In a ceiling lift, pairs of these bars are held 290 mm apart by 10 mm cross rods and form the stiff half of each scissor cross. A bar has three joints in line, at its middle and 178 mm to either side. The end joints are clamped to the rods' M5 threads, and the middle one holds a pivot with a 5 mm shank; all three have 8 mm shoulders on the outer face. Straps carry the projector, so the bar sees only the scissors' weight and sideways pushes. Folded, parallel bars lie 30 mm apart. The lift is raised overhead by hand, so mass counts. Output is 14,000 bars a year.

Since the payload goes through the straps, I can make the bar light: aluminium 5052, 18 x 4 mm. It weighs about 71 g, where the same bar in steel would weigh about 207 g.

At 14,000 a year, a blanking die pays. The shape suits it: a straight strip with full round ends and three round holes, with no bends or second operations before the powder coat.

The holes are 5.3 mm. The 5 mm shanks pass, but the 8 mm shoulders stop on the face, so screws and rivets clamp the bar and it can't turn on them. That clamping makes two bars and their rods a stiff frame. Beside each hole 6.3 mm of metal remains, more than the thickness, which keeps the punched edge sound. Folded, parallel bars keep 12 mm between their edges.

The part in FreeCAD (millimetres):

```python
"""Inner link."""

import FreeCAD as App
import Part
from FreeCAD import Vector

PLATE = 4
LINK = 356
LINK_W = 18
FAST_HOLE = 5.3
INNER_HOLES = [(k * LINK / 2, 0) for k in (-1, 0, 1)]

x = LINK / 2
r = LINK_W / 2
outline = Part.Wire([
    Part.LineSegment(Vector(-x, -r, 0), Vector(x, -r, 0)).toShape(),
    Part.Arc(Vector(x, -r, 0), Vector(x + r, 0, 0), Vector(x, r, 0)).toShape(),
    Part.LineSegment(Vector(x, r, 0), Vector(-x, r, 0)).toShape(),
    Part.Arc(Vector(-x, r, 0), Vector(-x - r, 0, 0), Vector(-x, -r, 0)).toShape(),
])
link = Part.Face(outline).extrude(Vector(0, 0, PLATE))

holes = [
    Part.makeCylinder(FAST_HOLE / 2, PLATE + 2, Vector(hx, hy, -1))
    for hx, hy in INNER_HOLES
]

result = link.cut(holes)
Part.show(result)
```
